Gas fitting for the oxygen lines of a cutting machine, five in each machine, so 15,000 a year.

Each one is fixed for good in a flat-bottomed socket, 10.5 mm wide and 5 deep, in a brass block; the gas way behind it is at least 2.8 mm. Measured from the block's face, the other end takes a union: a 60° coned nose, 6 to 10.6 mm across, drawn in by an M12 × 1.25 right-handed nut. The nut is 14.3 mm across flats, and a spanner has to get round it without touching the block.

Pressure is 6 bar. A hose may be tugged sideways with 50 N, 40 mm from the face. On two of the five a valve stands between fitting and hose, and the tug comes 82 mm from the face.

At 15,000 a year this is bar work: brass C360, turned complete, with the seat and thread cut in one chucking so that the cone is true to the nut.

The neck is 10.4 mm, a 0.1 mm brazing gap in the socket, and fills its 5 mm depth. It is also just under the thread's root, so the thread needs no separate relief.

The part stands 12 mm out of the block. The first 3 mm is plain neck, which keeps the nut and spanner off the face, and the other 9 mm is thread.

The 4.5 mm bore opens in a 60° cone to 9 mm at the end, so the nose seats on it from 6 to 9 mm across.

A 50 N tug at 82 mm, beyond a valve, is 4.1 N·m. Over the neck's 107 mm³ that is 38 MPa, low even for brass softened by brazing, which yields at about 120 MPa. At 40 mm it is 19 MPa.

The model, in build123d:

```python
"""Nipple."""

from build123d import *

GAS_BORE = 4.5
SOCKET_D = 10.5
SOCKET_DEPTH = 5
BRAZE_GAP = 0.1
UNION_D = 12
NIPPLE_L = 12


def outline(plane, corners, radius=0):
    with BuildSketch(plane) as sketch:
        Polygon(*corners, align=None)
        if radius:
            fillet(sketch.vertices(), radius)
    return sketch.sketch


def turn(section, place=Location(), mode=Mode.ADD):
    """Revolves a half section, given as (diameter, z) corners, about the z axis of place."""
    corners = [(d / 2, z) for d, z in section]
    sketch = outline(Plane(place * Plane.XZ.location), corners)
    revolve(sketch, Axis(place.position, Plane(place).z_dir), mode=mode)


def steps(start, *lands, bore=0, edge=0.5):
    """The half section of a stepped round from z = start through lands (diameter, end z), its ends chamfered."""
    section, z = [], start
    for d, end in lands:
        section += [(d, z), (d, end)]
        z = end
    first, last = lands[0][0], lands[-1][0]
    if edge:
        section = [(first - 2 * edge, start), (first, start + edge), *section[1:-1], (last, z - edge), (last - 2 * edge, z)]
    if bore and edge:
        return section + [(bore + 2 * edge, z), (bore, z - edge), (bore, start + edge), (bore + 2 * edge, start)]
    return section + [(bore, z), (bore, start)]


length = NIPPLE_L

neck = length - 9
with BuildPart() as part:
    outside = steps(-SOCKET_DEPTH, (SOCKET_D - BRAZE_GAP, neck), (UNION_D, length), edge=0.6)[:-2]
    turn([*outside, (9, length), (GAS_BORE, length - 3.9), (GAS_BORE, -SOCKET_DEPTH)])

result = part.part
```
